A spur wheel passes a servo motor's torque to a long hollow shaft that tilts a robot's wrist.

Datum: the inner face of the shaft's rear bearing, flush with a fixed wall.
- Shaft: seat 50.05 mm from 0 to 30, then a 55 mm shoulder; wall 6.5 mm; key 6 x 6 x 22 with its middle at 15, standing 2.5 proud.
- Bearing 50 x 65; its inner ring's face reaches to 55. The wall and outer ring stand still.
- Pinion: 34 teeth, module 3, 20°, at 144 mm centres; its teeth end at 19.5.
- On the opposite side, also at 144 mm, a 44 mm sleeve turns as far as 24.5, and a 108 mm gear beyond it. Another shaft begins at 33.
- 78 N m at peak, 2,300 rpm, both ways, in oil.
- One per robot, 150 robots a year.

Centres of 144 with a 34-tooth pinion call for 2 x 144 / 3 - 34 = 62 teeth, 192 across the tips. That leaves 26 mm to the sleeve on the other side.

The wheel fills the 30 mm between bearing and shoulder, so it needs no circlip. Its first 2 mm are a boss of 55, which touches only the bearing's inner ring and holds the teeth off the wall. The teeth run from 2 to 20, 4.5 short of the gear on the other side, and a 68 mm hub takes the rest, which gives the key its full length.

The thin-walled shaft allows only a small key. It sees 78 / 0.025 = 3,120 N on 16 x 2.5 mm, or 78 MPa. The wheel is therefore also shrunk onto the 50.05 seat, so that reversing does not work the key loose.

Steel is 16MnCr5: turned, broached, hobbed and case hardened, then the 50 bore is ground. The flanks run at 22 m/s and go out for grinding.

CAD program (CadQuery, mm):

```python
"""Tilt wheel."""

import math
import cadquery as cq


def polar(radius, angle):
    return radius * math.cos(math.radians(angle)), radius * math.sin(math.radians(angle))


EDGE_BREAK = 0.5
KEY = dict(w=6, in_hub=2.8)  # DIN 6885; under 80 MPa at peak. The usual 14 x 9 for a 50 shaft would leave only 1 mm of the hollow shaft's wall
MODULE, BACKLASH, PRESSURE_ANGLE = 3, 0.15, 20
TEETH = dict(wrist_wheel=62)
TILT_WHEEL = dict(outside=((55, 2), (192, 20), (68, 30)), inside=(50, 30))  # (diameter, height at which it ends)


def keyway(bore, z0, z1, key=KEY):
    """A broached keyway on the +x side of a bore."""
    depth = bore / 2 + key["in_hub"]
    return cq.Workplane("XY", origin=(depth / 2, 0, z0)).rect(depth, key["w"]).extrude(z1 - z0)


def gap_angle(radius, module, teeth, backlash):
    """Half the gap between two involute teeth at a radius, in degrees."""
    pressure, pitch = math.radians(PRESSURE_ANGLE), module * teeth / 2
    here = math.acos(min(1, pitch * math.cos(pressure) / radius))
    return math.degrees(math.pi / 2 / teeth + backlash / 2 / pitch + math.tan(here) - here - math.tan(pressure) + pressure)


def spur_teeth(teeth, z0, z1, module=MODULE, backlash=BACKLASH):
    """Involute gaps, the first on +x."""
    pitch = module * teeth / 2
    root, form, past = pitch - 1.25 * module, max(pitch * math.cos(math.radians(PRESSURE_ANGLE)), pitch - 0.9 * module), pitch + 1.1 * module
    flank = [polar(r, gap_angle(r, module, teeth, backlash)) for r in (form + (past - form) * k / 5 for k in range(6))]
    toe = polar(root, 19 / teeth)
    gap = (
        cq.Workplane("XY", origin=(0, 0, z0))
        .moveTo(toe[0], 0)
        .lineTo(*toe)
        .tangentArcPoint(flank[0], relative=False)
        .spline(flank[1:], includeCurrent=True)
        .lineTo(flank[-1][0], 0)
        .mirrorX()
        .extrude(z1 - z0)
        .val()
    )
    return cq.Workplane("XY").polarArray(0, 0, 360, teeth).eachpoint(lambda loc: gap.moved(loc))


(spigot, z_rim), (rim, z_hub), (hub, length) = TILT_WHEEL["outside"]
bore = TILT_WHEEL["inside"][0]
teeth = TEETH["wrist_wheel"]

# (radius, z) corners, with the edges broken
profile = [
    (spigot / 2 - EDGE_BREAK, 0),
    (spigot / 2, EDGE_BREAK),
    (spigot / 2, z_rim),
    (rim / 2 - EDGE_BREAK, z_rim),
    (rim / 2, z_rim + EDGE_BREAK),
    (rim / 2, z_hub - EDGE_BREAK),
    (rim / 2 - EDGE_BREAK, z_hub),
    (hub / 2, z_hub),
    (hub / 2, length - EDGE_BREAK),
    (hub / 2 - EDGE_BREAK, length),
    (bore / 2 + EDGE_BREAK, length),
    (bore / 2, length - EDGE_BREAK),
    (bore / 2, EDGE_BREAK),
    (bore / 2 + EDGE_BREAK, 0),
]

result = (
    cq.Workplane("XZ")
    .polyline(profile)
    .close()
    .revolve(360, (0, 0), (0, 1))
    .cut(keyway(bore, 0, length))
    .cut(spur_teeth(teeth, z_rim, z_hub))
)
```
